Fuses and relays of a forestry machine sit in a small plastic box under the hood. Its cover is still to be designed.

- A mechanic must see the fuses and a ready lamp without opening the box.
- The box is 156 x 150 outside, with 7 mm corners. Four posts at 71 and 68 from its centre carry 2.3 mm pilot holes, for tapping screws 2.9 x 9.5 that need at least 5 mm of grip.
- A soft foam gasket 3 mm thick lies on the rim. The posts stop the cover when it is squeezed to 2.
- Dust, splashes and vibration; no load but the gasket.
- 40 a year, one in each machine.

Being able to look in decides the material: clear acrylic sheet. Laser cutting gives it a clean edge and needs no tool, which fits 40 pieces a year.

The outline repeats the box, 156 x 150 mm with 7 mm corners, so the gasket is covered to its edge and nothing overhangs to catch a sleeve. At 3 mm thick it leaves 6.5 mm of each screw in the post. The foam pushes only lightly, and the posts take the screws' force, so the sheet is not bent over the gasket.

Four 3.4 mm holes give the screws 0.5 mm of play, and a screw that sits slightly off does not wedge the brittle sheet apart. From hole to edge 5.3 mm remain.

The model, in FreeCAD:

```python
"""Relay lid."""

import FreeCAD as App
import Part
from FreeCAD import Vector

CLEAR = {3: 3.4}
RELAY_BOX, BOX_WALL = (156, 150, 48), 3
BOX_SCREWS = [(-71, -68), (-71, 68), (71, -68), (71, 68)]


def make_relay_lid():  # shows the fuses and the ready lamp
    long, wide, _ = RELAY_BOX
    lid = Part.makeBox(long, wide, BOX_WALL, Vector(-long / 2, -wide / 2, 0))
    corners = [e for e in lid.Edges if e.BoundBox.ZLength > BOX_WALL / 2]
    lid = lid.makeFillet(7, corners)
    holes = [Part.makeCylinder(CLEAR[3] / 2, BOX_WALL + 2, Vector(x, y, -1)) for x, y in BOX_SCREWS]
    return lid.cut(holes)


result = make_relay_lid()
Part.show(result)
```
